- Keeps the front rim of a quadcopter's plastic cover from chafing and rattling on the metal floor plate. It needn't seal; the cover has other openings.
- Datum: the aircraft's centre, +y forward; symmetrical about x = 0.
- The rim's outer edge runs through (0, 100), (26, 104), (51, 110), (75, 117), (96, 125), (114, 135), (126, 145) and (143, 162), where it ends at an arm's mouth. The wall is 1.2 mm thick.
- In the middle an antenna pad bulges from the rim: a circle of radius 5.9 mm about (0, 96).
- Bolted closed, the cover leaves 2.2 mm between rim and floor.
- The floor reaches 1 mm beyond the rim near the mouths. Between x = -79 and 79 it runs further forward, to y = 141 in the middle, so it also lies under the pad's foot.
- Near each mouth a metal block stands 2.7 mm inside the line of the rim's outer edge.
- The cover comes off for service; the strip should stay put. Dust, 0 to 35 °C.
- 150 a year.

The gap is 2.2 mm and only has to be filled with light pressure, because four bolts hold the cover and its thin wall shouldn't be forced up. Soft foam 3 mm thick is squeezed by 0.8 mm, about a quarter. That keeps contact along the whole rim even if the formed edge is a little uneven.

The strip is 3.2 mm wide. It reaches 0.8 mm outside the rim, still on the floor plate, and 2.4 mm inside, which leaves 0.3 mm to the metal blocks. The 1.2 mm wall therefore lands on foam even when the cover sits slightly off.

In the middle the strip swings out round the antenna pad at the same distances, or the pad's foot would miss it. It ends square at both mouths.

It is cut flat from self-adhesive sheet in one piece and stuck to the floor, so it stays there when the cover is lifted.

CAD program (CadQuery, mm):

```python
"""Nose gasket."""

import math
import cadquery as cq

DIAGONAL = math.sqrt(0.5)
GASKET_T = 3
GASKET_IN = 2.4
GASKET_OUT = 0.8
MOUTH_R, MOUTH_W, MOUTH_H, STUB_R = 216, 13.7, 22, 192
MOUTH_LEAN, MOUTH_BLEND = 1.1, 4
NOSE_RIBS = [(0, 100, 13, 34, 9), (26, 104, 16, 33, 9), (52, 106, 11, 30, 9), (78, 118, 7, 27, 7), (100, 123, 2, 24, 4)]
RIDGE = [(0, 47), (42, 47), (84, 49), (114, 35), (144, 24), (178, MOUTH_H), (STUB_R, MOUTH_H)]  # R and height along an arm
PROW_H = 46
PROW_TIP = -99.5
PROW_TIP_RADIUS = 3.5
PAD_DRAFT = 3


def all_ribs(ribs):
    """A side's ribs, and the two where it runs into an arm's straight stub."""
    return ribs + [((r - MOUTH_W) * DIAGONAL, (r + MOUTH_W) * DIAGONAL, MOUTH_LEAN, MOUTH_H, MOUTH_BLEND) for r, _ in RIDGE[-2:]]


def rim_points(ribs, proud):
    """Seven points along half a side's rim, proud outside it, and the corner of the mouth."""
    points = []
    for step in range(7):
        row = [cq.Vector(*rib[:2]) for rib in all_ribs(ribs)]
        while len(row) > 2:
            row = [a + (b - a) * (step / 6) for a, b in zip(row, row[1:])]
        run = (row[1] - row[0]).normalized() if step else cq.Vector(1, 0)
        points.append(row[0] + (row[1] - row[0]) * (step / 6) + cq.Vector(-run.y, run.x) * proud)
    points.append(cq.Vector(MOUTH_R - MOUTH_W - proud, MOUTH_R + MOUTH_W + proud) * DIAGONAL)
    return [(p.x, p.y) for p in points]


def quarter(ribs, proud):
    """A quarter of the plan, between two arms' centre lines, whose edge lies proud outside the rim. It faces +y."""
    points = rim_points(ribs, proud)
    half = cq.Workplane("XY").moveTo(*points[0])
    for k in (0, 2, 4):
        half = half.threePointArc(*points[k + 1:k + 3])
    return (
        half.lineTo(*points[-1])
        .lineTo(MOUTH_R * DIAGONAL, MOUTH_R * DIAGONAL)
        .lineTo(0, 0)
        .close()
        .extrude(GASKET_T)
        .mirror("YZ", union=True)
    )


pad = (-PROW_TIP - PROW_TIP_RADIUS, PROW_TIP_RADIUS + PROW_H * math.tan(math.radians(PAD_DRAFT)))


def within(proud):
    tip = cq.Workplane("XY").center(0, pad[0]).circle(pad[1] + proud).extrude(GASKET_T)
    return quarter(NOSE_RIBS, proud).union(tip)


outer, inner = within(GASKET_OUT), within(-GASKET_IN)

result = outer.cut(inner)
```
